Lid for a robot vacuum's lift-out dust bin: it opens for filter changes, seals against 4,000 Pa and stores a cleaning comb. Users should see through it.

Datum: the bin's rim; x from its middle, y rearward from its front.
- Bin: 152 × 88.5 outside with 4 mm corners, 148.8 × 85.3 inside.
- Hinge on the right: 2 mm pins at x 78.2, z −0.4, centred at y 17.5 and 71.5, each with a free length of 7.
- Barb on the left wall at y 67.5: 9 wide, 1 proud, its underside at z −10.1.
- The lid carries a silicone band, 142.4 × 78.9 inside and 3 high.
- The filter frame's side walls, x ±70.1 to 72, end at z −8.7 and must be kept down against 50 N (4,000 Pa on the 148.5 × 84 mm inside its seal). Its lifting tab, 22 wide in the middle at y 8 to 11, rises to z −3.
- Comb: 84 × 35 × 2 before its corners are rounded, with a 4 mm hole. Measured from the hole, its left end slants from x −39, y 14 to x −37, y −15, and its right end from x 31, y 20 to x 45, y −4.
- The robot's own cover closes at z 2.3.

It gets rinsed and sometimes dropped. Annual quantity 60,000.

With only 2.3 mm above the rim, the comb has to lie in the lid. The middle is a tray sunk 2.5 mm, with a peg for the comb's hole and two nibs that its ends spring under. The nibs are moulded as plain pins, 3 mm across and 2.6 mm high: a lip 0.25 mm proud all round a solid pin would be an undercut of 0.5 / 3.5 = 14%, and PC is too stiff to strip over it. A hot, cupped punch afterwards spreads the top 0.5 mm of each pin into a lip 3.5 mm across, which stays 0.1 mm clear of the 2 mm comb.

Clear PC shows the filter, survives drops and can flex as a latch. The plate and the tray's floor are 1.6 mm thick. At 4,000 Pa the floor, about 139 × 76 mm, sees some 5 MPa and sags at most 1.4 mm.

A skirt under the plate carries the seal. Four legs go on down from it and end 0.1 mm above the filter frame.

The latch is a loop moulded on the left edge: two legs 3 mm wide and 1.4 thick, joined by a bar that snaps under the barb. Bending about 0.65 mm over 10 mm strains it by 1.5 × 1.4 × 0.65 / 10² = 1.4%, which PC takes repeatedly. A lip at its foot is for the finger. Slides form the bores of the two hinge knuckles.

The model, in CadQuery:

```python
"""Bin lid, drawn where it lies in the robot: y points forward, the bin's front is at y -4.5 and its rim at z 74.7."""

import cadquery as cq

DRAFT = 0.6  # degrees
GAP = 0.3
TOP = 80
PIN_R = 1
PIN_L = 12
BIN = (-76, 76, -93, -4.5)
BIN_RIM = 74.7
BIN_TOP = 76.3
BIN_WALL = 1.6
BIN_LEGS_Y = (-36, -72)
FILTER_TOP = 66
BIN_LEDGE = 69.4
KNUCKLE_X = 78.2
KNUCKLE_Z = 74.3
KNUCKLE_R = 2
KNUCKLE_W = 6.6
KNUCKLES_Y = (-22, -76)
LOOP_Y = -72
LOOP_W = 16
LOOP_T = 1.4
LOOP_LOW = 62
LOOP_CATCH = 64.5
LOOP_LIP = 2.3
BIN_LID_FLOOR, COMB_PEG, COMB_NIBS, NIB_R, NIB_H = 73.8, (0, -52), [(-39.53, 0.6), (39.32, -8.77)], 1.5, 2.6


def bin_plan(z, inset=0):
    """The bin's outline at height z, ready to extrude."""
    x0, x1, y0, y1 = BIN
    plan = (
        cq.Sketch()
        .rect(x1 - x0 - 2 * inset, y1 - y0 - 2 * inset)
        .vertices()
        .fillet(max(4 - inset, 1))
    )
    return cq.Workplane("XY", origin=((x0 + x1) / 2, (y0 + y1) / 2, z)).placeSketch(plan)


def knuckle(y):
    """A length of the bin lid's hinge, on the arm that carries it."""
    arm_end = KNUCKLE_X - (KNUCKLE_R**2 - (BIN_RIM - KNUCKLE_Z) ** 2) ** 0.5
    barrel = (
        cq.Workplane("XZ", origin=(0, y, 0))
        .moveTo(BIN[1] - 1, BIN_RIM)
        .lineTo(BIN[1] - 1, BIN_TOP)
        .lineTo(KNUCKLE_X, BIN_TOP)
        .threePointArc((KNUCKLE_X, KNUCKLE_Z - KNUCKLE_R), (arm_end, BIN_RIM))
        .close()
        .extrude(KNUCKLE_W / 2 + 1, both=True)
    )
    parting = cq.Workplane("XY", origin=(KNUCKLE_X, y, BIN_RIM))
    upper = parting.rect(20, KNUCKLE_W).extrude(TOP - BIN_RIM, taper=DRAFT)
    lower = parting.rect(20, KNUCKLE_W).extrude(BIN_LEDGE - BIN_RIM)
    return barrel.intersect(upper.union(lower))


def hinge_bore(y, r):
    return (
        cq.Workplane("XZ", origin=(0, y, 0))
        .moveTo(KNUCKLE_X, KNUCKLE_Z)
        .circle(r)
        .extrude(PIN_L / 2, both=True)
    )


def loop_window():
    return (
        cq.Workplane("XY", origin=(BIN[0] - 2.5, LOOP_Y, BIN_TOP + 0.1))
        .rect(5, 10)
        .extrude(LOOP_CATCH - BIN_TOP - 0.1, taper=DRAFT)
    )


def make_bin_lid():
    """It lies on the bin's rim: a tray that holds the comb, with a skirt for the seal and four legs over the filter's frame."""
    x0, (x, y) = BIN[0], COMB_PEG
    back, skirt = x0 - GAP - LOOP_T, BIN_LID_FLOOR - 4

    lid = bin_plan(BIN_RIM).extrude(BIN_TOP - BIN_RIM)
    lid = lid.union(bin_plan(BIN_RIM, 4.6).extrude(skirt - BIN_RIM, taper=DRAFT))
    lid = lid.cut(bin_plan(skirt, 6.3).extrude(BIN_LID_FLOOR - BIN_WALL - skirt, taper=2))

    leg_x = BIN[1] - (4.75 + 6.2) / 2
    legs = (
        cq.Workplane("XY", origin=(0, 0, skirt))
        .pushPoints([(side * leg_x, leg_y) for leg_y in BIN_LEGS_Y for side in (1, -1)])
        .rect(6.2 - 4.75, 10)
        .extrude(FILTER_TOP + 0.1 - skirt, taper=DRAFT)
    )
    lid = lid.union(legs)
    lid = lid.cut(bin_plan(BIN_TOP, 6.4).extrude(BIN_LID_FLOOR - BIN_TOP))

    # The comb's peg, and two nibs, drawn as moulded: a hot punch then forms the lips that the comb's ends spring under
    floor = cq.Workplane("XY", origin=(x, y, BIN_LID_FLOOR))
    lid = lid.union(floor.circle(1.85).extrude(BIN_TOP - 0.2 - BIN_LID_FLOOR))
    lid = lid.union(floor.pushPoints(COMB_NIBS).circle(NIB_R).extrude(NIB_H))

    # Hinge knuckles, and the latch: a loop with a finger lip
    for at in KNUCKLES_Y:
        lid = lid.union(knuckle(at)).cut(hinge_bore(at, PIN_R + 0.1))

    loop = (
        cq.Workplane("XZ", origin=(0, LOOP_Y, 0))
        .polyline([
            (x0 + 1, BIN_TOP),
            (back + 0.15, BIN_TOP),
            (back, LOOP_LOW + LOOP_T),
            (back - LOOP_LIP, LOOP_LOW + LOOP_T),
            (back - LOOP_LIP, LOOP_LOW),
            (x0 - GAP, LOOP_LOW),
            (x0 - GAP + 0.14, BIN_RIM),
            (x0 + 1, BIN_RIM),
        ])
        .close()
        .extrude(LOOP_W, both=True)
    )
    loop_sides = (
        cq.Workplane("XY", origin=(x0 - 3.5, LOOP_Y, BIN_TOP))
        .rect(11, LOOP_W)
        .extrude(LOOP_LOW - BIN_TOP, taper=DRAFT)
    )
    return lid.union(loop.intersect(loop_sides).cut(loop_window()))


result = make_bin_lid()
```
